On a robot's lower arm, a corrugated conduit of 42.5 mm is held at two places, and between and beyond them it flexes whenever the arm swings. At each place a plate lies between the conduit and the painted casting.

- The casting has four M6 threads, at ±33 mm across the conduit and ±14 mm along it.
- Two bought pipe saddles sit on the plate, 28 mm apart. Each is 14 mm wide, with feet that reach 41 mm to either side and one screw in each foot.
- The same four screws hold saddles and plate.
- The conduit must not rub on the casting where it leaves the saddles.
- Dusty hall, indoors.
- 600 a year.

The saddles do the holding. The plate gives them a flat seat and gives the conduit something smooth to lie on. Flat sheet is enough, so it is 3 mm S235, laser-cut and powder-coated.

At 96 mm wide it carries the saddles' feet with 7 mm to spare on each side. At 130 mm long it runs on 44 mm beyond each saddle, so the conduit starts to bend over the plate and not over cast iron. The corners are rounded by 4 mm.

Four 6.6 mm holes match the threads in the casting, and each screw passes through a saddle's foot and the plate together. The plate is the same both ways round, so it can't be fitted wrongly.

The model, in CadQuery:

```python
"""Clamp plate."""

import cadquery as cq


def corners(half_u, half_v, centre=(0, 0)):
    return [(centre[0] + i * half_u, centre[1] + j * half_v) for i, j in ((1, 1), (-1, 1), (-1, -1), (1, -1))]


CLAMP_PLATE, CLAMP_HOLES = (96, 130, 3), corners(33, 14)


result = (
    cq.Workplane("XY")
    .box(*CLAMP_PLATE, centered=(True, True, False))
    .edges("|Z")
    .fillet(4)
    .faces(">Z")
    .workplane(origin=(0, 0, 0))
    .pushPoints(CLAMP_HOLES)
    .hole(6.6)
)
```
